- One of two arms that stand out from a lift carriage's cross beam and carry a turning fork head.
- Datum: the beam's front face, and the top of the 10 mm platform plate between the arms. The plate is steel, and its edges meet the arms 226 mm from the middle.
- The beam is a 60 x 80 x 3 mm steel hollow section on edge. Its front face reaches from 35.5 mm below the plate's top to 44.5 mm above it.
- A cross member closes the frame in front at a right angle. Its outer face is 711 mm ahead of the beam, and it may share this piece's section.
- Room: 45 mm above the plate's top, where the head turns, and 70 mm below it.
- Worst load, with a tote half aboard on this side: 1.1 kN down, 420 mm ahead of the beam. Sag there should stay under 1 mm.
- 400 pieces a year.

This is a cantilever, so its height counts most. A 40 x 60 x 3 mm hollow section in S235 stands on edge. At the beam, 1.1 kN x 0.42 m = 462 N m gives 462,000 / 8460 mm³ = 55 MPa. The sag under the load is about 0.5 mm; lying flat, the same tube would sag 0.96 mm.

The rear end is sawn square to butt against the beam. The front is mitred at 45°, so it closes against a cross member of the same section and leaves no open tube end. The outer side is 711 mm long, the inner side 671 mm.

There are no holes and the section is symmetrical, so the same piece turned over makes the other side.

The model, in CadQuery:

```python
"""Platform side. Mitred in front; the outer side is +y.

The origin lies on the tube's middle line at the front end; the beam's face is x = 711, and the plate's top z = -8.5 (+8.5 on the piece that is turned over).
"""

import cadquery as cq

BEAM_X = 80
PLATFORM_X = -631
PLATFORM_TUBE = (40, 60, 3)


def box_tube(plane, section, length):
    """Rectangular hollow section, half as long as that to both sides of the plane."""
    w, h, wall = section
    outer = cq.Sketch().rect(w, h).vertices().fillet(2 * wall)
    inner = cq.Sketch().rect(w - 2 * wall, h - 2 * wall).vertices().fillet(wall)
    bore = cq.Workplane(plane).placeSketch(inner).extrude(length / 2, both=True)
    return cq.Workplane(plane).placeSketch(outer).extrude(length / 2, both=True).cut(bore)


w, length = PLATFORM_TUBE[0], BEAM_X - PLATFORM_X
mitre = (
    cq.Workplane("XY")
    .polyline([(-w, 1.5 * w), (-w, -1.5 * w), (2 * w, -1.5 * w)])
    .close()
    .extrude(PLATFORM_TUBE[1], both=True)
)
tube = box_tube(cq.Plane.named("YZ", origin=(length / 2, 0, 0)), PLATFORM_TUBE, length).cut(mitre)

result = tube
```
